Lower of two open tiers round a crawler's electronics. Origin: robot's centre, on the tray; x left, y rearward, z up.
- Tray screws: M3 at x ±37, y ±49.
- The upper tier, 94 × 136 mm outside, sits at z 30. Its M3 screws come down at (±37.5, -58.5), (37.5, 58.5) and (-51.5, 63). It has locating holes for 3 mm pins at (±43, -64).
- A battery drawer 52 mm wide leaves at floor level on the left, centred on y -1.5.
- Computer plugs enter from the rear: keep x -41 to 14 free above z 18.
- A rocker switch for a 19.4 × 13.1 mm opening in a 2 mm panel goes at the rear, x 28.5, z 15.
- Motor leads climb outside and need tying near the top: left at y -46 and -35, right at y 46 and 35.
- Tyres swing past: below z 5 stay within x ±50.

Loads from above: 27 N upward, 100 N down, 40 N rearward. Ten a year.

Nearly every side needs an opening, so this is a cage: two rings of 5 mm square bars on four corner uprights, printed upright in PETG with support under the top bars.

The uprights bend across their layers when the nose is hit, so they are 10 mm deep lengthwise. At 10 N each over 20 mm of free height they see 10 × 20 / 2 / 83 = 1.2 MPa. At 5 mm deep it would be four times that.

The left sill is cut away for 53 mm to pass the drawer. At the rear the top bar steps down to z 17 under the computer's plugs, and a 3 mm post closes the opening beside the switch panel.

Three of the upper tier's screws go into corner blocks. The fourth has an ear outside the frame, clear of the plugs. Two 3 mm pegs locate the upper tier.

Slotted bridges under the side bars hold the motor leads' ties. Feet 4.5 mm thick take the tray screws.

The model, in FreeCAD:

```python
"""Lower frame."""

import math

import FreeCAD as App
import Part
from FreeCAD import Vector

LEAD_IN = 0.4
CLEAR = {2: 2.4, 2.5: 2.9, 3: 3.4, 4: 4.5}  # clearance holes
INSERT_D = {2: 3, 2.5: 3.5, 3: 4}  # heat-set inserts
FRAME_W = 94
BAR = 5
LOWER_H = 30
FRAME_L = 136
LUG_W = 9
FOOT_SCREWS = [(x, y) for x in (-37, 37) for y in (-49, 49)]
FOOT_T, UPRIGHT_L = 4.5, 10  # the uprights are deeper than the bars, as they bend across their layers
CORNER_SCREWS, EAR_SCREW = [(-37.5, -58.5), (37.5, -58.5), (37.5, 58.5)], (-51.5, 63)  # the fourth stands outside, clear of the network plug
TIER_SCREWS = CORNER_SCREWS + [EAR_SCREW]
PORT_GAP_X, PORT_SILL, PORT_POST_W = 15, 17, 3  # the opening in the rear bars for the computer's plugs
TIER_PEGS = [(-43, -64), (43, -64)]
PEG_D = 3
PEG_H = 2.5
MOTOR_TIE_Y, BRIDGE_W, BRIDGE_H = [-46, -35], 11, 5.5  # the motor leads' tie bridges, clear of the battery's way out
SWITCH_X = 28.5
SWITCH_CUTOUT = (19.4, 13.1)
PANEL_T = 2
PI_Y = -34
PI_HEADER = (32.5, 52.5)
BATTERY_W = 48
BATTERY_Y = PI_Y + PI_HEADER[0]
DRAWER_PLAY = 0.5
GUARD_WALL = 1.5
GUARD_W = BATTERY_W + 2 * (DRAWER_PLAY + GUARD_WALL)


def centred_box(width, length, height, x=0, y=0, z=0):
    """A box centred on x and y, standing on z."""
    return Part.makeBox(width, length, height, Vector(x - width / 2, y - length / 2, z))


def cage(height):
    """Two rings of square bars on four uprights."""
    return centred_box(FRAME_W, FRAME_L, height).cut([
        centred_box(FRAME_W - 2 * BAR, FRAME_L - 2 * BAR, height),
        centred_box(FRAME_W - 2 * BAR, FRAME_L, height - 2 * BAR, z=BAR),
        centred_box(FRAME_W, FRAME_L - 2 * UPRIGHT_L, height - 2 * BAR, z=BAR),
    ])


def tab(x, y, root, width, hole, z, height):
    """A tab from x = root to a round end about a screw."""
    r = width / 2
    tip = x - math.copysign(r, root - x)
    a, b = Vector(x, y - r, z), Vector(x, y + r, z)
    c, d = Vector(root, y + r, z), Vector(root, y - r, z)
    outline = Part.Wire([
        Part.Arc(a, Vector(tip, y, z), b).toShape(),
        Part.makeLine(b, c),
        Part.makeLine(c, d),
        Part.makeLine(d, a),
    ])
    body = Part.Face(outline).extrude(Vector(0, 0, height))
    return body.cut(Part.makeCylinder(hole / 2, height, Vector(x, y, z)))


def lugs(screws, hole):
    """A lug from the side bar to each screw."""
    return [tab(x, y, math.copysign(FRAME_W / 2 - BAR, x), LUG_W, hole, 0, FOOT_T) for x, y in screws]


def gussets(hole):
    """Three corner blocks and an ear, for the screws between the tiers."""
    z = LOWER_H - BAR
    blocks = []
    for x, y in CORNER_SCREWS:
        block = centred_box(LUG_W, LUG_W, BAR, x, y, z)
        inner = min(block.Edges, key=lambda e: math.hypot(e.CenterOfMass.x, e.CenterOfMass.y))
        block = block.makeFillet(4, [inner])
        blocks.append(block.cut(Part.makeCylinder(hole / 2, BAR, Vector(x, y, z))))
    blocks.append(tab(*EAR_SCREW, -FRAME_W / 2, UPRIGHT_L, hole, z, BAR))
    return blocks


PORT_GAP_W = PORT_GAP_X + FRAME_W / 2 - BAR
PORT_GAP_AT = (PORT_GAP_X - PORT_GAP_W / 2, (FRAME_L - BAR) / 2)

frame = cage(LOWER_H)

# The top rear bar steps down under the computer's RJ45 and USB-A plugs
frame = frame.cut(centred_box(PORT_GAP_W, BAR, BAR, *PORT_GAP_AT, LOWER_H - BAR))
parts = [
    centred_box(PORT_GAP_W, BAR, BAR, *PORT_GAP_AT, PORT_SILL - BAR),
    Part.makeBox(PORT_POST_W, BAR, LOWER_H, Vector(PORT_GAP_X, FRAME_L / 2 - BAR, 0)),
]

# The left sill is open where the battery drawer slides out
frame = frame.cut(centred_box(BAR, GUARD_W + 2 * DRAWER_PLAY, BAR, (FRAME_W - BAR) / 2, BATTERY_Y))

# Feet, corner blocks and locating pegs
parts += lugs(FOOT_SCREWS, CLEAR[3])
parts += gussets(INSERT_D[3])
for x, y in TIER_PEGS:
    peg = Part.makeCylinder(PEG_D / 2, PEG_H - LEAD_IN, Vector(x, y, LOWER_H))
    tip = Part.makeCone(PEG_D / 2, PEG_D / 2 - LEAD_IN, LEAD_IN, Vector(x, y, LOWER_H + PEG_H - LEAD_IN))
    parts.append(peg.fuse(tip))

# Tie bridges under the side bars
for side in (-1, 1):
    x = side * (FRAME_W - PANEL_T) / 2
    for tie_y in MOTOR_TIE_Y:
        y = side * tie_y
        bridge = centred_box(PANEL_T, BRIDGE_W, BRIDGE_H, x, y, LOWER_H - BAR - BRIDGE_H)
        slots = [
            centred_box(PANEL_T, 2, BRIDGE_H - 2, x, y + dy, LOWER_H - BAR - (BRIDGE_H - 2))
            for dy in (-(BRIDGE_W - 6) / 2, (BRIDGE_W - 6) / 2)
        ]
        parts.append(bridge.cut(slots))

# Switch panel in the rear window
panel_y = (FRAME_L - PANEL_T) / 2
panel = centred_box(2 * (SWITCH_X - PORT_GAP_X), PANEL_T, LOWER_H - 2 * BAR, SWITCH_X, panel_y, BAR)
cutout = centred_box(SWITCH_CUTOUT[0], PANEL_T, SWITCH_CUTOUT[1], SWITCH_X, panel_y, (LOWER_H - SWITCH_CUTOUT[1]) / 2)
parts.append(panel.cut(cutout))

result = frame.multiFuse(parts).removeSplitter()
Part.show(result)
```
